Design the arm of a 218 mm quadcopter. One spare must fit all four corners, left and right being mirror images, and it must slide out lengthwise at the field.

From the frame centre, the motor axis is at (85.2, 68) and the arm lies at 34.7 degrees to x. The motor is 28 mm across, with four M3 holes on a 16 mm circle at 45 degrees to the arm, and needs room for its shaft end. It pulls 15 N up.

The root is clamped between two plates that reach out to about (25.5, 25.6). An M3 screw at (14.6, 25.7) is removed to free the arm; another at (15.25, 15.25) is only slackened. The root locates on a 5 mm thick key: a 26.6 mm square on centre, with an 8 mm wide tongue out to x = 17.7. The opposite arm begins at x = 0. A soft skid needs something to grip at the motor end. We use 3,200 a year and they get broken, so keep them cheap.

One shape can serve mirrored corners if it is flat and works either way up. So the arm is routed from 5 mm phenolic laminate and chamfered 0.3 mm on both faces.

The removable screw gets a closed 3.2 mm hole. The slackened one gets an open fork, so the arm can leave along its length. The root butts on two faces of the key with 0.05 mm of play, which squares it.

The arm is about 10 mm wide at its waist and widens towards the root as the bending moment grows. The peak is 62 mm from the motor, at 12.6 mm width: 15 x 62 / (12.6 x 25 / 6) = 18 MPa. That suits flight; a 100 N crash would probably break it.

The motor pad is 19.6 mm wide, with an eye for the shaft end and a 3 mm slot running outward. The slot leaves two prongs. The longer one reaches about 20 mm from the axis, 6 mm past the motor, and gives the skid its grip.

The part in CadQuery (millimetres):

```python
"""Arm. The origin is on the motor axis, in the lower face; x runs out along the arm, away from the frame centre."""

import math
import cadquery as cq

ARM_T = 5
M3_HOLE = 3.2  # ISO 273, fine
CORNER_R = 1.2
ARM_CHAMFER = 0.3
MOTOR_X, MOTOR_Y = 85.2, 68
MID_POST_X, MID_POST_Y = 14.6, 25.7
STACK = 30.5  # flight stack pattern, 30.5 x 30.5 M3
ARM_ANGLE = 34.7
MOTOR_CIRCLE = 16  # 22xx and 23xx motors: four M3 on a 16 mm circle
LOBE, NECK, PRONG_GAP, EYE = 9.8, 7.6, 1.5, 3.7  # half widths
ROOT_PLAY = 0.05  # to the key and to the centre line; each root is pushed home on the key, which squares it, and then clamped
ARM_PAD = [
    (-13.5, -5.7, 6), (-9, -LOBE), (-5.2, -LOBE), (-3.2, -NECK), (2, -NECK), (3.8, -LOBE), (8, -LOBE),
    (9.8, -5.9), (16.6, -5.1), (20.6, -PRONG_GAP, 0.5), (5, -PRONG_GAP), (1.6, -EYE, 2), (-2.6, -EYE, 2), (-6.2, 0, 1.5),
    (-2.6, EYE, 2), (1.6, EYE, 2), (5, PRONG_GAP), (15.2, PRONG_GAP, 0.5), (10.2, 5.6), (9.6, 8), (8, LOBE), (3.2, LOBE),
    (1.7, NECK), (-3.2, NECK), (-5.4, LOBE), (-9, LOBE), (-13.5, 5.9, 6),
]
ROOT_EDGE = 9.6
ARM_END_EDGE = [(-47, 3.1, 250), (-77, 7.2, 4), (-80.5, ROOT_EDGE, 2)]
ARM_SIDE_EDGE = [(-48, -4.2, 275)]
WAIST = 17.7
ARM_ARMPIT = (WAIST, 7.1, 5)
KEY_TONGUE = 4
KEY_HALF = 13.3


def pair(x, y):
    return [(-x, y), (x, y)]


def square(side, y=0):
    return pair(side / 2, y - side / 2) + pair(side / 2, y + side / 2)


def profile(corners, radius=CORNER_R):
    """A flat shape with rounded corners; a corner's third number is a radius of its own."""
    radii = {corner[:2]: (*corner, radius)[2] for corner in corners}
    outline = cq.Wire.makePolygon([cq.Vector(*point) for point in radii], close=True)
    face = cq.Face.makeFromWires(outline)
    for r in sorted(set(radii.values())):
        vertices = face.Vertices()
        face = face.fillet2D(r, [
            min(vertices, key=lambda v: math.dist(v.toTuple()[:2], point))
            for point in radii if radii[point] == r
        ])
    return face


def on_arm(x, y, *radius):
    """A place in the frame's plan, in the coordinates of the arm of that quarter."""
    sin, cos = math.sin(math.radians(ARM_ANGLE)), math.cos(math.radians(ARM_ANGLE))
    dx, dy = x - MOTOR_X, y - MOTOR_Y
    return (dx * cos + dy * sin, dy * cos - dx * sin, *radius)


MOTOR_SCREWS = square(MOTOR_CIRCLE / math.sqrt(2))


def arm_profile():
    face = KEY_HALF + ROOT_PLAY
    sin, cos = math.sin(math.radians(ARM_ANGLE)), math.cos(math.radians(ARM_ANGLE))
    stack_u, stack_v = on_arm(STACK / 2, STACK / 2)
    jaw = M3_HOLE / 2
    rise = jaw / cos
    root = [  # a fork round the stack screw, which butts on the key and on the arm across the frame
        ((ROOT_PLAY + ROOT_EDGE * sin - MOTOR_X) / cos, ROOT_EDGE),
        on_arm(ROOT_PLAY, face),
        on_arm(STACK / 2 - (STACK / 2 + rise - face) * cos / sin, face),
        (stack_u + jaw, stack_v + jaw, jaw - 0.1),
        (stack_u + jaw, stack_v - jaw, jaw - 0.1),
        on_arm(face, STACK / 2 - rise - (STACK / 2 - face) * sin / cos),
        on_arm(face, KEY_TONGUE + ROOT_PLAY),
        on_arm(WAIST, KEY_TONGUE + ROOT_PLAY, 0.5),
        on_arm(*ARM_ARMPIT),
    ]
    return profile(ARM_PAD + ARM_END_EDGE + root + ARM_SIDE_EDGE)


arm = (
    cq.Workplane("XY")
    .add(arm_profile())
    .extrude(ARM_T)
    .faces("|Z")
    .edges()
    .chamfer(ARM_CHAMFER)
)
arm = (
    arm.faces(">Z")
    .workplane(origin=(0, 0, 0))
    .pushPoints(MOTOR_SCREWS + [on_arm(MID_POST_X, MID_POST_Y)])  # the last is for the arm screw
    .hole(M3_HOLE)
)

result = arm
```
